A live-line worker pulls a rubber elbow plug off its bushing by a hook, and this piece, one of two alike lying back to back on the plane y = 0, takes that pull into the rubber. The hook needs an opening 14 mm long and 17 mm high, its far edge at x = -53, measured from the cable's axis. The pair holds 2,200 N along -X, so each holds 1,100 N.

The rubber head ends in a round wall, 55 mm across, from x = -31 to -24.5, and can take only a few MPa. Behind it a pad 22 mm wide and 53 high reaches x = -39. From there a cover 8 mm thick tapers from about 31 mm high to 22 at x = -60. All of the piece stays inside these. We need 300,000 a year, for wet service.

At 300,000 a year a progressive die pays, and stainless 304 lasts in the wet. Strip of 2.5 mm makes a 5 mm pair, which leaves 1.5 mm of rubber on each side within the cover.

The loop's tip is 5.8 mm deep. Taken as a held beam, it sees 1,100 × 21.7 / 8 over 2.5 × 5.8² / 6, about 210 MPa. The foot's bend sees about as much. Yield is about 230, so a proof pull must confirm it.

The plate then widens to 45 mm and bends outward into a foot that lies mid-wall, with 2 mm of rubber on either face. The pair's feet spread 2,200 N over 1,730 mm², or 1.3 MPa. Corners of 16 mm keep the foot inside the round wall. Three 5 mm holes let the rubber tie through it. The bend's inner radius is 3.75 mm, 1.5 thicknesses, so that the strip bends without cracking.

The part in CadQuery (millimetres):

```python
"""Pulling eye."""

import math
import cadquery as cq

HEAD_BACK = -31
PAD_X = -39
EYE_X = -60
EYE_ROOT = 35
EYE_TIP = 22
HOOK_X = -44.5
HOOK_R = 8.5
HOOK_CORNER = 2
STEEL_T, COVER, FOOT_X = 2.5, 1.2, -29
FOOT_SPAN, FOOT_REACH, FOOT_R = 45, 23, 16
RIVET_D, RIVET_Y, RIVET_PITCH, RIVETS = 5, 14, 11, 3  # holes through which the rubber rivets each foot
BEND_R = 1.5 * STEEL_T
BEND_X, BEND_Y = FOOT_X - BEND_R, STEEL_T + BEND_R  # centre of the foot's bend


def hook_opening(radius):
    return (
        cq.Workplane("XZ")
        .moveTo(HOOK_X, radius)
        .threePointArc((HOOK_X - radius, 0), (HOOK_X, -radius))
        .lineTo(PAD_X, -radius)
        .lineTo(PAD_X, radius)
        .close()
        .extrude(-STEEL_T)
        .edges("|Y")
        .edges(">X")
        .fillet(HOOK_CORNER)
    )


def eye_plate():
    """The flat part of the steel eye, up to the bend."""
    tip, shoulder = EYE_X + COVER, PAD_X + COVER
    waist = (EYE_TIP + (EYE_ROOT - EYE_TIP) * (shoulder - EYE_X) / (HEAD_BACK - EYE_X)) / 2 - COVER
    half = [(tip, EYE_TIP / 2 - COVER), (shoulder, waist), (shoulder, FOOT_SPAN / 2), (BEND_X, FOOT_SPAN / 2)]
    return (
        cq.Workplane("XZ")
        .polyline([(x, -z) for x, z in half] + half[::-1])
        .close()
        .extrude(-STEEL_T)
        .edges("|Y")
        .edges(cq.selectors.BoxSelector((tip - 1, -1, -waist - 1), (shoulder + 1, STEEL_T + 1, waist + 1)))
        .fillet(1.5)
    )


def make_pulling_eye():  # one half
    eye = eye_plate().cut(hook_opening(HOOK_R))

    # Bend
    outer_r = BEND_R + STEEL_T
    c = math.sqrt(0.5)
    bend = (
        cq.Workplane("XY")
        .moveTo(BEND_X, BEND_Y - outer_r)
        .threePointArc((BEND_X + c * outer_r, BEND_Y - c * outer_r), (BEND_X + outer_r, BEND_Y))
        .lineTo(BEND_X + BEND_R, BEND_Y)
        .threePointArc((BEND_X + c * BEND_R, BEND_Y - c * BEND_R), (BEND_X, BEND_Y - BEND_R))
        .close()
        .extrude(FOOT_SPAN / 2, both=True)
    )

    # Foot
    foot = (
        cq.Workplane("YZ", origin=(FOOT_X, 0, 0))
        .polyline([
            (BEND_Y, -FOOT_SPAN / 2),
            (FOOT_REACH, -FOOT_SPAN / 2),
            (FOOT_REACH, FOOT_SPAN / 2),
            (BEND_Y, FOOT_SPAN / 2),
        ])
        .close()
        .extrude(STEEL_T)
        .edges("|X")
        .edges(">Y")
        .fillet(FOOT_R)
    )
    rivets = (
        cq.Workplane("YZ", origin=(FOOT_X, RIVET_Y, 0))
        .rarray(1, RIVET_PITCH, 1, RIVETS)
        .circle(RIVET_D / 2)
        .extrude(STEEL_T)
    )
    return eye.union(bend).union(foot.cut(rivets))


result = make_pulling_eye()
```
